- An open channel mast twists too easily. This part closes its rear over the lower part and covers a gap at its foot.
- Datum: the mast's front face is y = 0, with y backward and z from the floor.
- Mast: aluminium 5052, 4 mm thick, with flange edges at y = 30. It is 100 mm wide above z = 1,000. Below, each side flares by 4 degrees.
- A separate cover starts at z = 1,003.5.
- Base shell: a slot 194 mm wide and open to the rear surrounds the mast. The shell's top sheet lies at z = 362 to 365, its rim at z = 354.5. The base's end face is at y = 49.
- Two M4 standoffs in the mast end at y = 30, at x = ±51, z = 700.
- Twist: 24 Nm from a push on an off-centre button, more if someone pulls a tray sideways.
- Cables run inside. The outside shows. 50 a year.

Closing the section is what resists twist. At 100 mm width the open channel has a torsion constant of about 3,200 mm⁴. With a 2 mm back joined along both edges it is about 358,000, over a hundred times more. The shear from 24 Nm is then only 24,000 / (2 x 2,784 x 2) = 2.2 MPa, so 2 mm is ample.

That gain needs continuous edges, so the sheet is 5052 like the mast and is welded to both flanges. Its outline follows the flare exactly, from 189 mm wide at the foot to 100 mm at the kink, and ends at z = 1,002.5, 1 mm below the cover.

At z = 354.5 the sheet is folded backward to y = 48. This tongue closes the shell's slot behind the mast, but for a gap of 6 mm along each side, and stops 1 mm short of the end face. It is 2.3 mm clear of the slot's edges, which lets the shell drop over it, and its top lies 5.5 mm below the shell's top sheet. Two 4.5 mm holes meet the standoffs. It is laser cut, bent once and coated with the mast.

The part in CadQuery (millimetres):

```python
"""Mast back. Welded to both flanges, it closes the mast to a box against the trays' twist; its foot closes the slot in the shell top"""

from math import radians, tan
import cadquery as cq

CLEAR = {3: 3.4, 4: 4.5, 5: 5.5, 6: 6.6, 8: 9, 12: 13}  # clearance holes
BASE = 450
HALF = BASE / 2
CAP_Z = 354.5
MAST_Y = 176
MAST_DEPTH = 30
MAST_KINK_Z = 1000
MAST_W, MAST_FLARE = 100, 4  # width above the kink, and the angle of each side below it
MAST_COVER_T = 2
KINK_GAP = 2.5
BACK_ROWS, COVER_INSET = (700,), 20


def mast_half(z):
    """Half the mast's width at height z."""
    return MAST_W / 2 + max(MAST_KINK_Z - z, 0) * tan(radians(MAST_FLARE))


BACK_SPOTS = [(s * round(mast_half(z) - COVER_INSET), z) for z in BACK_ROWS for s in (-1, 1)]

t, root, top = MAST_COVER_T, CAP_Z + 3 * MAST_COVER_T, MAST_KINK_Z + KINK_GAP
half = [(mast_half(root), root), (MAST_W / 2, MAST_KINK_Z), (MAST_W / 2, top)]

back = (
    cq.Workplane("XZ", origin=(0, MAST_DEPTH, 0))
    .polyline(half + [(-x, z) for x, z in half[::-1]])
    .close()
    .extrude(-t)
    .pushPoints(BACK_SPOTS)
    .circle(CLEAR[4] / 2)
    .cutBlind(-t)
)

# foot, bent with inside radius t
foot_end = HALF - MAST_Y - 1
foot = (
    cq.Workplane("YZ")
    .moveTo(MAST_DEPTH, root)
    .lineTo(MAST_DEPTH, CAP_Z + 2 * t)
    .tangentArcPoint((MAST_DEPTH + 2 * t, CAP_Z), relative=False)
    .lineTo(foot_end, CAP_Z)
    .lineTo(foot_end, CAP_Z + t)
    .lineTo(MAST_DEPTH + 2 * t, CAP_Z + t)
    .tangentArcPoint((MAST_DEPTH + t, CAP_Z + 2 * t), relative=False)
    .lineTo(MAST_DEPTH + t, root)
    .close()
    .extrude(mast_half(root), both=True)
)

result = back.union(foot)
```
